- Presses one wire on a copper contact in a push-in terminal block, and must hold a 4 mm² wire against a 60 N pull.
- Datum: a fixed post 2.1 mm across; u runs toward the wire, z up. The post's centre is at u = −0.1, z = 0.
- The contact face is at u = 8.85, with a nose reaching u = 8.6 at z = −2.9. Wires 0.5 to 2.8 mm across come down along it, in a pocket 3.2 mm wide.
- A copper face for bracing stands behind the post at u = −1.65, rounding back near its foot. The copper floor is at z = −9.5.
- Ceiling at z = 1.85; a housing wall behind the post, level with it, at u = −1.63; the chamber is 5.5 mm deep.
- To free the wire, a 0.5 mm radius nose pushes down at u = 3.8, from z = −1.9, by 3.4 mm. Cheeks 3 mm apart flank it.
- The block runs up to 45 K warm.
- 8 million a year.

One strip has to brace itself, hold the wire and open by nearly 3 mm, so I wrap it round the post with a leg on each side. It is stamped from hard 301 stainless, 0.28 x 5 mm, and formed. For the same swing, 0.4 mm strip would see 1.4 times the surface strain.

The loop's inner radius is 1.35 mm, which clears the post and puts its back against the housing wall. The other bends have 1.2 mm, over four thicknesses.

The clamping leg rests 19 degrees below level, with its edge on the contact. Formed to the shape in which it sits, the spring would only touch the contact, with no force until a wire comes. So the loop is formed 5 degrees wider, and the program draws it free: the clamping leg is 14 degrees below level and its edge reaches u = 9.0, past the contact's face. In the block the contact holds this leg down by those 5 degrees, so it presses before any wire comes. A wire pushes it further down. A pull on the wire then swings the edge back toward the contact and tightens the grip. This leg tapers to a 2.8 mm tongue, which passes between the cheeks and into the wire pocket.

The fixed leg ends 0.1 mm above the floor and bears on the copper with its toe only. Two tapered windows narrow it where its bending moment falls, so that the loop doesn't take all the bending.

The part in CadQuery (millimetres):

```python
"""Clamp spring, drawn free, as it is formed; in the block the contact holds its clamping leg further down."""

import math

import cadquery as cq

PITCH = 11.5
SPRING_T, SPRING_W, SPRING_R, LOOP_R = 0.28, 5, 1.2, 1.35
CROWN = LOOP_R + SPRING_T / 2
PRELOAD = 5  # the loop is formed so many degrees wider than it sits
SLOPE, SLOPE_L = 63 - PRELOAD, 2.1
TAPER_L, TONGUE_W, TONGUE_L = 2.7, 2.8, 5.97
WINDOWS, WINDOW_R = [[(1.1, -1.2), (2.5, -4.3)], [(2.7, -4.7), (3.7, -8.2)]], 0.3  # in the fixed leg: width and z of their ends
FIXED_LEG = [(0, 120, LOOP_R), (1.9, -50, SPRING_R), (1.7, 10, SPRING_R), (4.1, 0, 0)]  # only its toe bears on the copper
CLAMP_LEG = [(0, -SLOPE, LOOP_R), (SLOPE_L, 44, SPRING_R), (TONGUE_L, 0, 0)]


def ahead(at, heading, distance):
    """The point at a distance from another, along a heading in degrees."""
    a = math.radians(heading)
    return at[0] + distance * math.cos(a), at[1] + distance * math.sin(a)


def strip(start, heading, legs, thickness):
    """The edge of a bent strip; each leg is a flat, then a bend to the left with its inner radius."""
    at, runs = start, []  # a run holds points of the centre line with their headings: two for a flat, three for a bend
    for flat, angle, radius in legs:
        if flat:
            runs.append([(at, heading), (ahead(at, heading, flat), heading)])
            at = runs[-1][-1][0]
        if angle:
            r = radius + thickness / 2
            bend = []
            for turn in (0, angle / 2, angle):
                chord = 2 * r * math.sin(math.radians(abs(turn) / 2))
                bend.append((ahead(at, heading + turn / 2, chord), heading + turn))
            runs.append(bend)
            at, heading = bend[-1]

    # out along the left side, back along the right
    left = [[ahead(p, h + 90, thickness / 2) for p, h in run] for run in runs]
    right = [[ahead(p, h - 90, thickness / 2) for p, h in run[::-1]] for run in runs[::-1]]
    edge = cq.Workplane("XZ").moveTo(*left[0][0])
    for side in (left, right):
        if side is right:
            edge = edge.lineTo(*right[0][0])
        for _, *points in side:
            edge = edge.threePointArc(*points) if len(points) == 2 else edge.lineTo(*points[0])
    return edge.close()


top = (0, CROWN)
spring = (
    strip(top, 180, FIXED_LEG, SPRING_T)
    .extrude(SPRING_W / 2, both=True)
    .union(strip(top, 0, CLAMP_LEG, SPRING_T).extrude(SPRING_W / 2, both=True))
)

# the clamping leg tapers to a tongue that passes between the button's cheeks
sin, cos = math.sin(math.radians(SLOPE)), math.cos(math.radians(SLOPE))
slope = cq.Plane(
    origin=((LOOP_R - SPRING_T) * sin, 0, (LOOP_R - SPRING_T) * cos),
    xDir=(cos, 0, -sin),
    normal=(sin, 0, cos),
)
taper = (
    cq.Workplane(slope)
    .polyline([(0, SPRING_W / 2), (TAPER_L, TONGUE_W / 2), (PITCH, TONGUE_W / 2), (PITCH, SPRING_W / 2)])
    .close()
    .extrude(PITCH)
)
spring = spring.cut(taper).cut(taper.mirror("XZ"))

# windows in the fixed leg
for (top_w, top_z), (bottom_w, bottom_z) in WINDOWS:
    corners = [(top_w / 2, top_z), (bottom_w / 2, bottom_z), (-bottom_w / 2, bottom_z), (-top_w / 2, top_z)]
    window = cq.Sketch().polygon([*corners, corners[0]]).vertices().fillet(WINDOW_R)
    spring = spring.cut(cq.Workplane("YZ").placeSketch(window).extrude(CROWN + SPRING_T, both=True))

result = spring
```
